- Last wheel of a small servo, which also carries the truck's 10 mm shift arm.
- Datum: underside of the steel shaft's head, 2 mm across and 2.2 high, which must be fixed in this gear on its axis, with the flat of its shank toward neutral, since it turns the potentiometer.
- Driven by a PBT pinion: 8 teeth, module 0.4, 25°, shift +0.2, at 5.9 mm centres, height -0.1 to 3.4. Ratio 2.63:1. A wheel beside the shaft has its top at -0.1.
- Case: chamber 9.37 across, thrust face at 3.55, then a 4.9 mm bore up to 5.7. Nothing may stand above 5.7.
- Stops: two ribs, height 3.55 to 4.2, with edges 107° either side of neutral. Between them, on neutral's side, the chamber is open up to 4.2. Contact must come at 92°. The pinion is opposite neutral.
- Arm: made to suit this gear, held by a 1 mm tapping screw.
- 0.18 N m at stall, 18 N on the arm, ±90°.
- Humid air; 200,000 a year.

With nothing allowed above 5.7 mm, the arm's coupling must be sunk. The neck ends as a flush disc with a 15-tooth socket, 3.2 mm across and 1.5 mm deep, and a 0.85 mm pilot runs from there to the shaft's head. Below the lead-ins, (4.83 - 3.2) / 2 = 0.8 mm of wall surrounds the socket.

PA6-GF30 is strong and tough, and differs from the PBT pinion. It is injection moulded over the shaft. It swells in damp air, so the neck is 4.83 mm in the 4.9 mm bore.

The wheel has 21 teeth, 3.2 mm wide. A lug of 30° meets the ribs at 107 - 15 = 92°. It runs solid down through teeth that never mesh. At stall it bears about 51 N on 2.1 x 0.4 mm, or 61 MPa.

A ring-shaped coring 0.8 mm deep thins the thick middle and leaves 0.8 mm round the shaft's head. A pad across it takes the gate.

CAD program (CadQuery, mm):

```python
"""Output gear. Origin on the wheel's underside, 0.1 above that of the shaft's head; the lug and the shaft's flat point to +x at neutral."""

from math import acos, atan, cos, hypot, pi, radians, sin, tan
import cadquery as cq

TOP_H = 5.1
TOWER_H = 3.4
DRAFT = 1
BLEND_R = 0.25
LEAD_IN = 0.15
WELL_DEPTH = 0.7
RING_H = 0.7
SCREW_HOLE_D = 1.15
PILOT_D = 0.85
OUTPUT_WHEEL = (21, 0.4, 25, 0.06, 0.85)  # teeth, module, pressure angle, shift, addendum
BACKLASH, FLANK_DEPTH = 0.04, 0.75  # of each mesh; and how many modules a wheel's flank runs on under its shifted pitch circle
FIRST_FACE = 0.8
SECOND_FACE = 0.9
THIRD_FACE = 1.9
OUTPUT_FACE = 3.2
FACE_GAP = 0.2
NECK_PLAY = 0.07
THRUST_H = 0.1
DIMPLE_DEPTH = 0.4
SPLINE_TEETH, SPLINE_D, SPLINE_ROOT_D, SPLINE_DEPTH, SPLINE_LEAD_IN = 15, 3.2, 2.7, 1.5, 0.3  # socket for the shift arm's splined stub, 15T x 3.2
SPLINE_ROOT_SHARE, SPLINE_TIP_SHARE = 0.84, 0.16  # a tooth's widths, as shares of the pitch
NECK_BORE, NECK_LEAD_IN, SHOULDER_D = 4.9, 0.3, 5.6
LUG_ANGLE = 30
LUG_H = 0.65
CORING_D, CORING_DEPTH, GATE_PAD_W, OUTPUT_DIMPLE_D = (3.6, 5.6), 0.8, 2, 1.5
SHAFT_D, SHAFT_FLAT, SHAFT_L, SHAFT_FLAT_L, SHAFT_HEAD_D, SHAFT_HEAD_L = 1.2, 0.9, 7, 2.3, 2, 2.2
FIRST_Z = THRUST_H - WELL_DEPTH  # these heights count from a deck in the case, 3.5 below the underside of the shaft's head
SECOND_Z = FIRST_Z + FIRST_FACE + FACE_GAP
THIRD_Z = SECOND_Z + SECOND_FACE + FACE_GAP
OUTPUT_Z = THIRD_Z + THIRD_FACE + FACE_GAP
SHAFT_Z = OUTPUT_Z - THRUST_H
TOWER_Z = TOP_H + TOWER_H
RING_Z = TOWER_Z + RING_H
NECK_D = NECK_BORE - NECK_PLAY
OUTPUT_GATE_X = -sum(CORING_D) / 4


def under(z):
    """The level z with its normal downward."""
    return cq.Plane(origin=(0, 0, z), xDir=(1, 0, 0), normal=(0, 0, -1))


def polar(radius, angle):
    return radius * cos(angle), radius * sin(angle)


def tip_radius(gear):
    teeth, module, _, shift, addendum = gear
    return module * (teeth / 2 + shift + addendum)


def gear_outline(gear):
    """Involute teeth, one on +x, with a full radius in each root. A pinion's flanks run down to its base circle."""
    teeth, module, pressure_angle, shift, _ = gear
    alpha = radians(pressure_angle)
    base, tip, pitch = module * teeth / 2 * cos(alpha), tip_radius(gear), 2 * pi / teeth
    foot = base if teeth < 17 else module * (teeth / 2 + shift - FLANK_DEPTH)
    half_at_base = (pi / 2 + 2 * shift * tan(alpha) - BACKLASH / 2 / module) / teeth + tan(alpha) - alpha
    low, high = tan(acos(base / foot)), tan(acos(base / tip))
    rolls = [low + (high - low) * k / 5 for k in range(6)]
    flank = [(base * hypot(1, roll), half_at_base - roll + atan(roll)) for roll in rolls]
    normal = pitch / 2 - half_at_base + low  # from the middle of the gap to where the foot's normal meets the base circle
    root = base * (1 / cos(normal) - tan(normal) + low)
    outline = cq.Workplane("XY").moveTo(*polar(flank[0][0], -flank[0][1]))
    for k in range(teeth):
        rising = [polar(radius, k * pitch - half) for radius, half in flank]
        falling = [polar(radius, k * pitch + half) for radius, half in reversed(flank)]
        outline = (
            outline.spline(rising[1:], includeCurrent=True)
            .threePointArc(polar(tip, k * pitch), falling[0])
            .spline(falling[1:], includeCurrent=True)
            .threePointArc(polar(root, (k + 0.5) * pitch), polar(foot, (k + 1) * pitch - flank[0][1]))
        )
    return outline.close()


def sector(radius, angle):
    """A slice of a disc, centred on +x."""
    half = radians(angle / 2)
    return (
        cq.Workplane("XY")
        .lineTo(*polar(radius, -half))
        .threePointArc((radius, 0), polar(radius, half))
        .close()
    )


def make_output_shaft():
    """Origin under the knurled head, which is moulded into the output gear and stands on another gear, which idles on the shank.

    Under that gear the shank runs in the case; below that, its flat slides in the servo's potentiometer and only turns it.
    """
    head = cq.Workplane("XY").circle(SHAFT_HEAD_D / 2).extrude(SHAFT_HEAD_L).faces(">Z").edges().fillet(BLEND_R)
    shank = cq.Workplane(under(0)).circle(SHAFT_D / 2).extrude(SHAFT_L).faces("<Z").edges().chamfer(LEAD_IN)
    flat = cq.Workplane("XY", origin=(SHAFT_FLAT, 0, -SHAFT_L)).box(
        SHAFT_D, SHAFT_D, SHAFT_FLAT_L, centered=(True, True, False)
    )
    return head.union(shank.cut(flat))


top = RING_Z - OUTPUT_Z

# Wheel and thrust shoulder
gear = (
    gear_outline(OUTPUT_WHEEL)
    .extrude(OUTPUT_FACE)
    .faces(">Z")
    .workplane(origin=(0, 0, 0))
    .circle(SHOULDER_D / 2)
    .extrude(THRUST_H)
)
# The neck ends as a disc, flush with the rim of the case's bore
gear = (
    gear.faces(">Z")
    .workplane(origin=(0, 0, 0))
    .circle(NECK_D / 2)
    .extrude(top - OUTPUT_FACE - THRUST_H)
    .faces(">Z")
    .edges()
    .chamfer(NECK_LEAD_IN)
)
# Stop lug, solid down through teeth that never mesh
gear = gear.union(sector(tip_radius(OUTPUT_WHEEL), LUG_ANGLE).extrude(OUTPUT_FACE + LUG_H))

inner, outer = CORING_D[0] / 2, CORING_D[1] / 2
draw = CORING_DEPTH * tan(radians(2 * DRAFT))
coring = (
    cq.Workplane("XZ")
    .polyline([(inner, 0), (outer, 0), (outer - draw, CORING_DEPTH), (inner + draw, CORING_DEPTH)])
    .close()
    .revolve(360, (0, 0), (0, 1))
)
gear = gear.cut(coring)
# A pad bridges the coring and takes the gate, whose scar lies in a dimple, clear of the wheel beside the shaft
pad = (
    cq.Workplane(under(CORING_DEPTH))
    .center(OUTPUT_GATE_X, 0)
    .rect(GATE_PAD_W, GATE_PAD_W)
    .extrude(CORING_DEPTH - DIMPLE_DEPTH, taper=2 * DRAFT)
)
dimple = cq.Workplane("XY").center(OUTPUT_GATE_X, 0).circle(OUTPUT_DIMPLE_D / 2).extrude(DIMPLE_DEPTH)
gear = gear.union(pad).cut(dimple)
gear = gear.cut(make_output_shaft().translate((0, 0, SHAFT_Z - OUTPUT_Z)))

# Splined socket for the shift arm, whose hub seats on the disc
step = 2 * pi / SPLINE_TEETH
tooth = [(SPLINE_ROOT_D, -SPLINE_ROOT_SHARE), (SPLINE_D, -SPLINE_TIP_SHARE), (SPLINE_D, SPLINE_TIP_SHARE), (SPLINE_ROOT_D, SPLINE_ROOT_SHARE)]
socket = (
    cq.Workplane("XY", origin=(0, 0, top))
    .polyline([polar(d / 2, (k + share / 2) * step) for k in range(SPLINE_TEETH) for d, share in tooth])
    .close()
    .extrude(-SPLINE_DEPTH)
)
gear = (
    gear.cut(socket)
    .faces(">Z")
    .workplane(origin=(0, 0, 0))
    .cskHole(PILOT_D, SPLINE_ROOT_D + 2 * SPLINE_LEAD_IN, 90, SPLINE_DEPTH)
)
# Pilot for the arm's 1 mm tapping screw, from the socket's floor down to the shaft's head
gear = (
    gear.faces(">Z")
    .workplane(offset=-SPLINE_DEPTH, origin=(0, 0, 0))
    .cskHole(PILOT_D, SCREW_HOLE_D, 90, top - SPLINE_DEPTH)
)

result = gear
```
